The lamp's own fastening hangs from this piece, which folds on a hinge beneath a truss clamp. Datum: the hinge axis.

1. The hinge bolt is M8 x 50 with an 8 mm high lock nut. It also passes through an inner bracket, 33 mm over its ears, with a 0.5 mm friction washer on each side.
2. The piece folds 90° each way from hanging. The inner bracket's ears fill 11.2 mm round and below the axis and 11 mm to each side; between them it is open, 26.9 mm wide, up to a screw head 10.2 mm above the axis; the clamp's foot is a flat 18.2 mm above.
3. The lamp's M10 screw points down. Its domed head is 17.5 mm across and 6.5 mm high, over a 10 mm square neck, 2.9 mm long with 1 mm corners. It must not turn, its neck must not stand out below, and the hinge bolt must keep it from dropping back out of its key.
4. Load: 785 N down the screw, 1.5 times that at proof.

Needed: 20,000 a year, cheap, and fit for some rain.

I make it a U with the screw in the web and the hinge through both ears, stamped and bent from S355 strip and powder coated.

At 3.04 mm the strip just hides the 2.9 mm neck. A 10.4 mm square hole keys the screw, with room for paint. The web's inner face lies 12.5 mm from the axis: far enough to pass the inner bracket, and close enough that the hinge bolt stands only 2 mm from the screw's head, less than the neck's length.

The ears are 34.4 mm apart inside, which is the inner bracket, two washers and 0.2 mm a side for coats. Over the outside that makes 40.5 mm, so the 50 mm bolt still passes right through its nut.

The width is 32 mm, and the ears are rounded about the hinge at 16 mm, so they clear the foot by 2 mm as they fold. Beside the hole 21.6 mm of web remains, which bends to about 170 MPa under the lamp.

The part in CadQuery (millimetres):

```python
"""Outer bracket."""

import cadquery as cq

M8_HOLE = 8.5
FRICTION_WASHER, EAR_PLAY = (8.4, 16, 0.5), 0.2  # the play takes two coats and lets the washer slide in
NECK_R = 1
NECK_HOLE = 10.4
SHEET = 3.04
BEND_R = 2.5
INNER_SPAN = 33
OUTER_SPAN, OUTER_WIDTH, OUTER_REACH = INNER_SPAN + 2 * (FRICTION_WASHER[2] + EAR_PLAY + SHEET), 32, 15.5


def u_bracket(span, width, reach, tip, web_hole):
    """The web lies toward +x; the round ears end tip past the hinge."""
    middle = cq.Workplane("XY", origin=(reach - span, 0, 0))
    outside = middle.box(2 * span, span, width).edges("|Z").fillet(BEND_R + SHEET)
    inside = middle.box(2 * (span - SHEET), span - 2 * SHEET, width).edges("|Z").fillet(BEND_R)
    ears = (
        cq.Workplane("XZ")
        .moveTo(span / 2 + width / 2 - tip, 0)
        .slot2D(span + width, width)
        .moveTo(0, 0)
        .circle(M8_HOLE / 2)
        .extrude(span, both=True)
    )
    neck = cq.Workplane("YZ", origin=(reach, 0, 0)).placeSketch(web_hole).extrude(-SHEET)
    return outside.cut(inside).intersect(ears).cut(neck)


square = cq.Sketch().rect(NECK_HOLE, NECK_HOLE).vertices().fillet(NECK_R).reset()

result = u_bracket(OUTER_SPAN, OUTER_WIDTH, OUTER_REACH, OUTER_WIDTH / 2, square)
```
